Please close the front of a switch housing on a machine's roof, and let its leads through.

The housing is a bent steel hood, 958 mm wide and 235.7 mm high inside, with 4 mm radii in its top corners. It stands on the roof plate, and your panel is welded in. A camera mast stands on the hood nearby and leans on this panel.

Take y from the centre plane and z from the roof. Inside are stop buttons at y ±435 and a key switch at y -365, all at z 138. The mast's camera lead comes down at y -375. All four leads are 6 mm thick and run forward under the next hood, which starts 1 mm ahead of the panel and covers only y ±295. A fuse box stands 20 mm ahead of the panel, over y ±100 and up to z 84. Our grommets fit 22 mm holes. Two panels a year.

The panel closes the housing and stiffens it under the mast, so it fills the hood's whole section: 958 mm wide, 235.7 mm high, with 4 mm top corners. It is 2.28 mm DC01, laser-cut flat. That welds to a thin steel hood without burning through.

The leads need three 22.3 mm holes, at y -175, -120 and 120. All lie inside ±295, so the next hood keeps falling rain off them. They also lie outside the fuse box's ±100. Water can still run through the 1 mm gap between the hoods and down the panel to the holes, so close that joint with a bead of silicone sealant once both hoods are on.

They are at z 138, level with the switches and clear above the fuse box. The right stop button and the key share one hole, the left button has the second, and the mast's camera has the third.

The part in CadQuery (millimetres):

```python
"""Rear hood bulkhead. Here z counts from the floor, and the roof lies at z = 1262."""

import cadquery as cq

SHEET = 2.28
ROOF = 1262
ROOF_Y = 479
HOOD_TOP = 1500
PANEL_Z = 1400
REAR_PORT_Y = (-175, -120, 120)
PANEL_HOLE = 22.3

REAR_PORTS = [(y, PANEL_Z) for y in REAR_PORT_Y]

wall = (
    cq.Workplane("YZ")
    .moveTo(0, (ROOF + HOOD_TOP - SHEET) / 2)
    .rect(2 * ROOF_Y, HOOD_TOP - SHEET - ROOF)
    .extrude(SHEET / 2, both=True)
    .edges("|X and >Z")
    .fillet(4)
)
ports = cq.Workplane("YZ").pushPoints(REAR_PORTS).circle(PANEL_HOLE / 2).extrude(SHEET, both=True)

result = wall.cut(ports)
```
